We need a post that holds the equipment decks of a serving robot apart. Four stand on a 15 mm chassis plate and carry a 4 mm deck. Four more stand on that deck, in line with the first, and carry a second 4 mm deck. Facing surfaces are 145 mm apart in both tiers, and one design must serve both. All three plates have 9 mm holes on the post's axis. The chassis can be reached from below and the top deck from above, but the deck between them only from the side, with a spanner. Each post sees up to 250 N of pull and 350 N of push when a guest leans on the robot's tray. The air is humid. Cables are tied to some posts. Quantity: 2,400 a year.

The middle joint decides the form: the upper post has to screw into the lower one through the deck. So each has an M8 stud below and an M8 thread above.

The stud is 26 mm long. Through the chassis it leaves 11 mm, enough for a lock nut 9.2 mm high. Through the 4 mm deck it leaves 22 mm, and the thread above is 23 mm deep, so the shoulder seats before the stud bottoms. The tapping hole goes 4 mm deeper.

Hexagon bar, 13 mm across flats, takes a spanner anywhere along its length and needs no turning between the ends. At 2,400 a year, free-cutting steel suits the two short turned ends. Zinc plating covers the humidity.

A 6.2 mm relief, 2.5 mm long, lets the shoulder sit flat. It is the weakest section: 250 N over 30 mm² adds at most 8 MPa to the tightening stress.

The part in CadQuery (millimetres):

```python
"""Pillar. Hexagon bar with an M8 stud below and an M8 hole above."""

import cadquery as cq

TAP_DRILL = {3: 2.5, 4: 3.3, 5: 4.2, 6: 5, 8: 6.8}
PILLAR_AF = 13
PILLAR_L = 145
PILLAR_STUD = 26
PILLAR_THREAD = 23
STUD_RELIEF = (6.2, 2.5)

result = (
    cq.Workplane("XY")
    .transformed(rotate=(0, 0, 30))
    .polygon(6, PILLAR_AF, circumscribed=True)
    .extrude(PILLAR_L)
    .faces("<Z").workplane()
    .circle(STUD_RELIEF[0] / 2)
    .extrude(STUD_RELIEF[1])
    .faces("<Z").workplane()
    .circle(8 / 2)
    .extrude(PILLAR_STUD - STUD_RELIEF[1])
    .faces("<Z").edges().chamfer(1)
    .faces(">Z").workplane()
    .hole(8, PILLAR_THREAD)
    .faces(">Z").workplane()
    .hole(TAP_DRILL[8], PILLAR_THREAD + 4)
)
```
